The base of a desktop pan-tilt camera stands still while a 60 mm square body turns above it; 500 a year are needed, for indoor use. With the origin on the pan axis at desk level and +y to the rear, it takes a hub spigot of 24.97 down to z 5.2, with a 2 mm dowel at (9, 0), four M2x10 screws on an 11 circle at 45° and an arc window toward -y (radius 9.6) for a 2.8 lead, and it clamps a 25 x 27 bearing ring at z 7 clear of a turning collar of 34 (down to z 7) and neck of 43 (down to z 7.9). From below it holds a 0.8 socket board at z 2 (M2 at ±15.3, 17.5; two USB-C mouths 14 apart at y 22; lead header at -13.1, 6.1), a 0.46 closing sheet (M2 at ±17, -17 and ±17, -1.5) and a 1 mm grip pad, and a 3 mm stop pin, 18.85 out at -45° and reaching z 9.5, brings 160 N.

Weight is welcome at the bottom of a camera that could tip, so I mill this from mild steel: from below, from above, then the socket windows from the rear. It is painted black, with the hub's bore, the bearing's land, the pin holes and the threads masked: the spigot has only 0.03 of play, and paint would fill it.

The socket mouths at y 22 make it 44 square. Its top at z 7.5 leaves 0.4 under the turning neck. A land of 27 carries the bearing's inner ring alone; round it, a relief of 34.8 goes down to z 6.7 and clears the collar by 0.4 at the side and 0.3 below. The hub's bore ends at z 5.2, and the screw heads seat at z 4.3, so 0.9 of steel is clamped.

The stop pin is pressed 3.2 deep. With 160 N acting 2 mm up, it bends at 160 x 2 / 2.65 = 120 MPa.

The lead runs in a groove 2.6 wide that grips its 2.8 jacket. A rim 1 wide surrounds the recess for sheet and pad.

The model, in CadQuery:

```python
"""Foot."""

from math import cos, hypot, radians, sin, sqrt, tan
import cadquery as cq

EDGE, LEAD = 0.5, 0.3  # chamfers on edges that show, and lead-ins
FOOT_W, FOOT_R, FOOT_H = 44, 5, 7.2
FOOT_Z = 0.3  # the pad stands this proud
PAN_GAP = 2.8
BODY_H = 29.2
FOOT_TOP = FOOT_Z + FOOT_H
BODY_Z = FOOT_TOP + PAN_GAP
PITCH = {2: 0.4, 2.5: 0.45, 3: 0.5, 12: 0.5}
POINT = 118
PIN_L = 6
DOWEL_HOLE = 2.03
STOP_HOLE = 2.97
DOWEL_MOUTH = 2.4
PILOT = {DOWEL_HOLE: 1.85, STOP_HOLE: 2.8}
SHEET = 0.46  # stainless sole plate, which closes the foot
SERVO_H = 23
HORN_FACE = 3.5
HORN_PCD = 11
HORN_HOLES = [(HORN_PCD / 2 * cos(radians(a)), HORN_PCD / 2 * sin(radians(a))) for a in range(45, 360, 90)]
HUB_HOLE = 2.2
PAN_BORE = 25
BEARING_W = 4
SUPPLY_D = 2.8
SUPPLY_R = 3 * SUPPLY_D
GRIP_W = SUPPLY_D - 0.2  # the groove grips the supply lead by its jacket
SERVO_ROOF = 0.8
SERVO_GAP = 0.4
PAN_FACE_Z = BODY_Z + BODY_H - SERVO_ROOF - SERVO_GAP - SERVO_H
CHAMBER_Z = PAN_FACE_Z - HORN_FACE
COIL_Z = (CHAMBER_Z + PAN_FACE_Z) / 2
RAMP_Y = -9.8
RAMP_SLOPE = 60
RAMP_IN = 36
PAN_FLANGE = 0.8
PAN_SEAT_Z = CHAMBER_Z - PAN_FLANGE
PAN_BEARING_Z = PAN_SEAT_Z - BEARING_W
COLLAR_D = 34
STOP_R = 18.85
STOP_ANGLE = -45
STOP_PROUD = 2
STOP_AT = (STOP_R * cos(radians(STOP_ANGLE)), STOP_R * sin(radians(STOP_ANGLE)))
PAN_SPIGOT, PAN_DOWEL = 1.8, (9, 0)
PAN_HUB_Z = PAN_BEARING_Z - PAN_SPIGOT
PAD_T = 1
PAD_RIM = 1
SOLE_TOP, SOLE_SCREWS, SOLE_THREAD = PAD_T + SHEET, [(x * 17, y) for x in (-1, 1) for y in (-17, -1.5)], 3.2
RING_SEAT_D, RING_RELIEF_D, RING_RELIEF, STOP_LOBE_D = 27, COLLAR_D + 0.8, 0.3, 5
RELIEF_Z = PAN_BEARING_Z - RING_RELIEF
STOP_PIN_Z = FOOT_TOP + STOP_PROUD - PIN_L
FOOT_SEAT_Z, FOOT_CBORE = 4.3, 4.3
SOCKET_BOARD_Z = 2
SOCKET_BOARD_T = 0.8
SOCKET_PLAY = 0.15
SOCKET_TOP = SOCKET_BOARD_Z + SOCKET_BOARD_T
SOCKET_BOARD_W, SOCKET_BOARD_Y, SOCKET_LEG_X, SOCKET_LEG_Y = 36.2, (8.6, 20.85), (-20.6, -5.6), (5.1, 12.5, 15.5)
SOCKET_SCREWS, SOCKET_THREAD = [(-15.3, 17.5), (15.3, 17.5)], 2.9
SOCKET_SLIDE = 1.1  # the board goes in this far forward, then slides back into the windows
USB_W, USB_H, USB_L, USB_WINDOW, USB_PITCH = 8.94, 3.26, 7.35, (9.3, 3.6), 14  # USB Type-C receptacles
USB_X = [side * USB_PITCH / 2 for side in (1, -1)]  # computer, motor supply
USB_ROOM_Z, PARTS_ROOM_Z, FOOT_FILLET = 6.2, 4.2, 1.7
FOOT_SOCKET_AT, FOOT_LEAD_Z = (-13.1, 6.1), 3.7
PARTS_ROOM, PARTS_ROOM_AT = (22, 7), (0.5, 12)
PLUG_ROOMS = [((FOOT_SOCKET_AT[0], 9), (14, 9.4)), ((FOOT_SOCKET_AT[0], 4.7), (11.8, 7.4))]  # header; plug and the fan of its cores
RISER_R, RISER_Y, WAY_Z = 12, -6.8, PAN_HUB_Z + 0.1  # the lead's way breaks through into the hub's socket
FOOT_POCKET, FOOT_POCKET_AT = (22, 6.8, 3.3), (0, -16.5)


def drilled_depth(d, thread):
    return thread + 2 * PITCH[d]


def blind(d, depth, pilot, pilot_depth):
    """A tapped or reamed blind hole down from z = 0, with the pilot hole and its point below."""
    return (
        cq.Workplane("XZ")
        .polyline([
            (0, 0),
            (0, -pilot_depth - pilot / 2 / tan(radians(POINT / 2))),
            (pilot / 2, -pilot_depth),
            (pilot / 2, -depth),
            (d / 2, -depth),
            (d / 2, 0),
        ])
        .close()
        .revolve(360, (0, 0, 0), (0, 1, 0))
    )


def tapped(d, thread):
    return blind(d, thread, d - PITCH[d], drilled_depth(d, thread))


def reamed(d, depth):
    return blind(d, depth, PILOT[d], depth + 0.6)


def rounded_block(width, length, radius, height, at=(0, 0), z=0):
    """A block with rounded upright edges, standing on z."""
    return cq.Workplane("XY", origin=(*at, z)).rect(width, length).extrude(height).edges("|Z").fillet(radius)


def socket_board_pocket():
    half, back = SOCKET_BOARD_W / 2 + SOCKET_PLAY, SOCKET_BOARD_Y[1] + SOCKET_PLAY
    left, right = SOCKET_LEG_X[0] - SOCKET_PLAY, SOCKET_LEG_X[1] + SOCKET_PLAY
    front, toe = SOCKET_BOARD_Y[0] - SOCKET_PLAY - SOCKET_SLIDE, SOCKET_LEG_Y[0] - SOCKET_PLAY - SOCKET_SLIDE
    knee, hip = (y + SOCKET_PLAY / 2 for y in SOCKET_LEG_Y[1:])
    return (
        cq.Workplane("XY")
        .polyline([(left, toe), (right, toe), (right, front), (half, front), (half, back), (-half, back), (-half, hip), (left, knee)])
        .close()
        .extrude(SOCKET_TOP)
        .edges("|Z")
        .filter(lambda e: hypot(e.Center().x - right, e.Center().y - front) > 0.1)
        .fillet(FOOT_FILLET)
        .edges(cq.selectors.NearestToPointSelector((right, front, SOCKET_TOP / 2)))
        .fillet(1)
    )


def usb_room():
    front, back = FOOT_W / 2 - USB_L - SOCKET_SLIDE - 0.5, FOOT_W / 2 - PAD_RIM
    return rounded_block(USB_PITCH + USB_W + 2.8, back - front, FOOT_FILLET, USB_ROOM_Z, (0, (front + back) / 2))


def parts_room():
    """Over the fuses, resistors and tracks of the socket board."""
    return rounded_block(*PARTS_ROOM, FOOT_FILLET, PARTS_ROOM_Z, PARTS_ROOM_AT)


def plug_room():
    header, plug = (rounded_block(*size, FOOT_FILLET, WAY_Z, at) for at, size in PLUG_ROOMS)
    return header.union(plug)


def wire_way():
    """The supply lead's way from its plug in the foot to under the hub's window."""
    half, (x, y) = (COIL_Z - FOOT_LEAD_Z) / 2 / tan(radians(RAMP_SLOPE)), FOOT_SOCKET_AT
    turn_y = RAMP_Y - (x + half) * tan(radians(RAMP_IN))
    c, s, g = cos(radians(RAMP_IN)), sin(radians(RAMP_IN)), GRIP_W / 2
    bend = SUPPLY_R * tan(radians(90 - RAMP_IN) / 2)  # from the corner to the ends of its arc
    bend_x, bend_y = x + bend * c, turn_y - bend * s
    return (
        cq.Workplane("XY")
        .moveTo(x + g, y)
        .lineTo(x + g, turn_y + bend)
        .tangentArcPoint((bend_x + g * s, bend_y + g * c), relative=False)
        .lineTo(-half + g * s, RAMP_Y + g * c)
        .lineTo(-half - g * s, RAMP_Y - g * c)
        .lineTo(bend_x - g * s, bend_y - g * c)
        .tangentArcPoint((x - g, turn_y + bend), relative=False)
        .lineTo(x - g, y)
        .close()
        .extrude(WAY_Z)
    )


def riser_hole():
    """Under the hub's window; the lead's plug passes it end on."""
    return (
        cq.Workplane("XY")
        .circle(RISER_R)
        .extrude(WAY_Z)
        .cut(cq.Workplane("XY").center(0, RISER_Y + FOOT_W / 2).rect(FOOT_W, FOOT_W).extrude(WAY_Z))
        .edges("|Z")
        .fillet(FOOT_FILLET)
    )


def foot_pocket():
    return rounded_block(*FOOT_POCKET, WAY_Z, FOOT_POCKET_AT)


def ring_relief():
    """Clears the turning collar and the bearing's outer ring, with a lobe round the stop pin."""
    ring, lobe, r = RING_RELIEF_D / 2, STOP_LOBE_D / 2, 0.5
    # centre of the fillet between ring and lobe, and its ends on both
    x = ((ring + r) ** 2 - (lobe + r) ** 2 + STOP_R**2) / (2 * STOP_R)
    y = sqrt((ring + r) ** 2 - x**2)
    ring_x, ring_y = x * ring / (ring + r), y * ring / (ring + r)
    lobe_x, lobe_y = STOP_R + (x - STOP_R) * lobe / (lobe + r), y * lobe / (lobe + r)
    return (
        cq.Workplane("XY", origin=(0, 0, RELIEF_Z))
        .moveTo(ring_x, ring_y)
        .threePointArc((-ring, 0), (ring_x, -ring_y))
        .tangentArcPoint((lobe_x, -lobe_y), relative=False)
        .threePointArc((STOP_R + lobe, 0), (lobe_x, lobe_y))
        .tangentArcPoint((ring_x, ring_y), relative=False)
        .close()
        .extrude(FOOT_H)
        .rotate((0, 0, 0), (0, 0, 1), STOP_ANGLE)
    )


def usb_windows():
    return (
        cq.Workplane("XZ", origin=(0, FOOT_W / 2, SOCKET_TOP + USB_H / 2))
        .pushPoints([(x, 0) for x in USB_X])
        .slot2D(*USB_WINDOW)
        .extrude(PAD_RIM + FOOT_FILLET)
    )


foot = rounded_block(FOOT_W, FOOT_W, FOOT_R, FOOT_H, z=FOOT_Z).faces("<Z or >Z").edges().chamfer(EDGE)

# seat of the hub and of the bearing's inner ring
foot = (
    foot.cut(ring_relief())
    .union(cq.Workplane("XY", origin=(0, 0, RELIEF_Z)).circle(RING_SEAT_D / 2).extrude(RING_RELIEF))
    .cut(cq.Workplane("XY", origin=(0, 0, PAN_HUB_Z)).circle(PAN_BORE / 2).extrude(FOOT_TOP - PAN_HUB_Z))
    .edges("%CIRCLE")
    .filter(lambda e: abs(e.radius() - PAN_BORE / 2) < 1e-3 and abs(e.Center().z - PAN_BEARING_Z) < 1e-3)
    .chamfer(LEAD)
)

# recess for sole plate and pad, socket board and wire way from below
foot = (
    foot.cut(rounded_block(FOOT_W - 2 * PAD_RIM, FOOT_W - 2 * PAD_RIM, FOOT_R - PAD_RIM, SOLE_TOP))
    .cut(socket_board_pocket())
    .cut(parts_room())
    .cut(usb_room())
    .cut(plug_room())
    .cut(wire_way())
    .cut(riser_hole())
    .cut(foot_pocket())
    .cut(usb_windows())
)

foot = (
    foot.cut(cq.Workplane("XY").pushPoints(HORN_HOLES).circle(HUB_HOLE / 2).extrude(FOOT_TOP))
    .cut(cq.Workplane("XY").pushPoints(HORN_HOLES).circle(FOOT_CBORE / 2).extrude(FOOT_SEAT_Z))
    .copyWorkplane(cq.Workplane("XY", origin=(0, 0, PAN_HUB_Z)))
    .pushPoints([PAN_DOWEL])
    .cskHole(DOWEL_HOLE, DOWEL_MOUTH, 90)
)

for screws, z, deep in ((SOCKET_SCREWS, SOCKET_TOP, SOCKET_THREAD), (SOLE_SCREWS, SOLE_TOP, SOLE_THREAD)):
    for x, y in screws:
        foot = foot.cut(tapped(2, deep).rotate((0, 0, 0), (1, 0, 0), 180).translate((x, y, z)))

foot = foot.cut(reamed(STOP_HOLE, RELIEF_Z - STOP_PIN_Z).translate((*STOP_AT, RELIEF_Z)))

result = foot
```
